A motor glued upright to the front of a bug's round cell holder, and the lamp leads beside it, need a second hold that leaves them in view. The origin is the middle of the holder's underside, front toward −y. The holder is 22.2 mm across, and its sides are 4.2 mm high behind y = −6.3. The motor's can, 4 mm across, stands at y = −15.2 and reaches up to z = 7.2; from z = 7.7 an open weight spins above it and pulls with 0.33 N. At x = ±5, y = −11 a pair of 0.5 mm leads, 2.54 mm apart, runs down on each side from a bend at z = 6.9. The line through each pair is turned 29° from the x axis: the long lead stands inward and forward, the short one outward and back. The bug is used in dry rooms. 2,000 are built a year.

Clear self-adhesive PET film, 0.1 mm thick, holds the parts and keeps them visible. A laser cuts the stepped outline without a tool, and the strip is laid round the nose by hand.

It is about 43 mm long. It wraps 134° of the can, runs back over both pairs of leads and sticks to about 5 mm of the holder's wall on each side, with a 1 mm tab at each end.

The height follows what lies behind it:

- 7.6 mm on the motor
- up to 9.1 mm beside the leads
- 4.2 mm at the ends, to match the holder's low sides

The top edge rises no higher than z = 6.2. That is 1.5 mm below the spinning weight and 0.7 mm below the bend of the leads.

The model, in FreeCAD:

```python
"""Nose tape."""

from math import acos, atan2, cos, radians, sin, tan
import FreeCAD as App
import Part
from FreeCAD import Vector

SIDES = (-1, 1)
HOLDER_D = 22.2
SIDE_H = 4.2
SHOULDER_FOOT_Y = -6.3
NOSE_Y = -13.2
MOTOR_D = 4
NOSE_MOTOR_Y = NOSE_Y - MOTOR_D / 2
LEAD = 0.5
LEAD_PITCH = 2.54
RED_BEND = Vector(5, -11, 0)
RED_SPLAY = 29
FILM_T = 0.1
TAPE_TOP, TAPE_RISE_Y = 6.2, -8.3
TAPE_CHIN, TAPE_BOTTOM, TAPE_CHEEK = -1.4, -2.9, -0.6  # its lower edge on the motor, beside the long leads and beside the short ones
TAPE_END_ANGLE, TAPE_END_L, TAPE_R, TAPE_PAST = 85, 1, 0.6, 0.6  # its ends on the holder, and its turns beside the LED leads


def tape_path():
    """The tape's middle line from above, round motor, LED leads and holder: its corners, and the radius at each."""
    def polar(centre, radius, angle):  # the angle counts from the nose
        return centre + Vector(sin(angle), -cos(angle), 0) * radius

    def touch(centre, radius, point, side):
        way = point - centre
        return atan2(way.x, -way.y) + side * acos(radius / way.Length)

    splay, holder, motor = radians(RED_SPLAY), Vector(0, 0, 0), Vector(0, NOSE_MOTOR_Y, 0)
    on_motor, on_holder = (MOTOR_D + FILM_T) / 2, (HOLDER_D + FILM_T) / 2
    over_leads = polar(RED_BEND, (LEAD + FILM_T) / 2, splay)
    inner, outer = [polar(over_leads, side * (LEAD_PITCH / 2 + TAPE_PAST), splay + radians(90)) for side in SIDES]
    leave, meet, end = touch(motor, on_motor, inner, -1), touch(holder, on_holder, outer, 1), radians(TAPE_END_ANGLE)
    round_holder = polar(holder, on_holder / cos((end - meet) / 2), (meet + end) / 2)
    right = [inner, outer, round_holder, polar(polar(holder, on_holder, end), TAPE_END_L, end + radians(90))]
    left = [Vector(-p.x, p.y, 0) for p in right[::-1]]
    corners = left + [Vector(0, NOSE_MOTOR_Y - on_motor / cos(leave), 0)] + right
    return corners, [on_holder, TAPE_R, TAPE_R, on_motor, TAPE_R, TAPE_R, on_holder]


def tape_edges():
    """Its lower and upper edge as (y, z): it is widest over the leads, and narrows to the holder's low sides."""
    corners, _ = tape_path()
    inner, outer = corners[-4].y, corners[-3].y
    lower = [(NOSE_MOTOR_Y - MOTOR_D / 4, TAPE_CHIN), (inner, TAPE_BOTTOM), (outer, TAPE_CHEEK), (TAPE_RISE_Y, 0)]
    return lower, [(outer, TAPE_TOP), (SHOULDER_FOOT_Y, SIDE_H)]


def tape_face(corners, radii, offset):
    """One face of the tape from above, offset to the left of its middle line: its edges, first and last point."""
    def beside(point, start, end):
        way = (end - start).normalize()
        return point + Vector(-way.y, way.x, 0) * offset

    edges = []
    first = here = beside(corners[0], corners[0], corners[1])
    for before, corner, after, radius in zip(corners, corners[1:], corners[2:], radii):
        back, on = (before - corner).normalize(), (after - corner).normalize()
        half = back.getAngle(on) / 2
        inward = (back + on).normalize()
        centre = corner + inward * (radius / sin(half))
        reach = radius / tan(half)
        turn = 1 if on.cross(back).z > 0 else -1  # 1 to the left
        arc_start = beside(corner + back * reach, before, corner)
        arc_end = beside(corner + on * reach, corner, after)
        arc_middle = centre - inward * (radius - turn * offset)
        edges.append(Part.LineSegment(here, arc_start).toShape())
        edges.append(Part.Arc(arc_start, arc_middle, arc_end).toShape())
        here = arc_end
    last = beside(corners[-1], corners[-2], corners[-1])
    edges.append(Part.LineSegment(here, last).toShape())
    return edges, first, last


corners, radii = tape_path()
lower, upper = tape_edges()

# the bent strip, 1 mm too high at top and bottom
left_edges, left_first, left_last = tape_face(corners, radii, FILM_T / 2)
right_edges, right_first, right_last = tape_face(corners, radii, -FILM_T / 2)
first_end = Part.LineSegment(right_first, left_first).toShape()
last_end = Part.LineSegment(left_last, right_last).toShape()
outline = Part.Wire(left_edges + [last_end] + right_edges[::-1] + [first_end])
strip = Part.Face(outline).extrude(Vector(0, 0, TAPE_TOP - TAPE_BOTTOM + 2))
strip.translate(Vector(0, 0, TAPE_BOTTOM - 1))

# its outline from the side
side = [(-HOLDER_D, TAPE_CHIN), *lower, (HOLDER_D, 0), (HOLDER_D, SIDE_H), *upper[::-1], (-HOLDER_D, TAPE_TOP)]
points = [Vector(-HOLDER_D, y, z) for y, z in side]
profile = Part.Face(Part.makePolygon(points + points[:1])).extrude(Vector(2 * HOLDER_D, 0, 0))

result = strip.common(profile).removeSplitter()
Part.show(result)
```
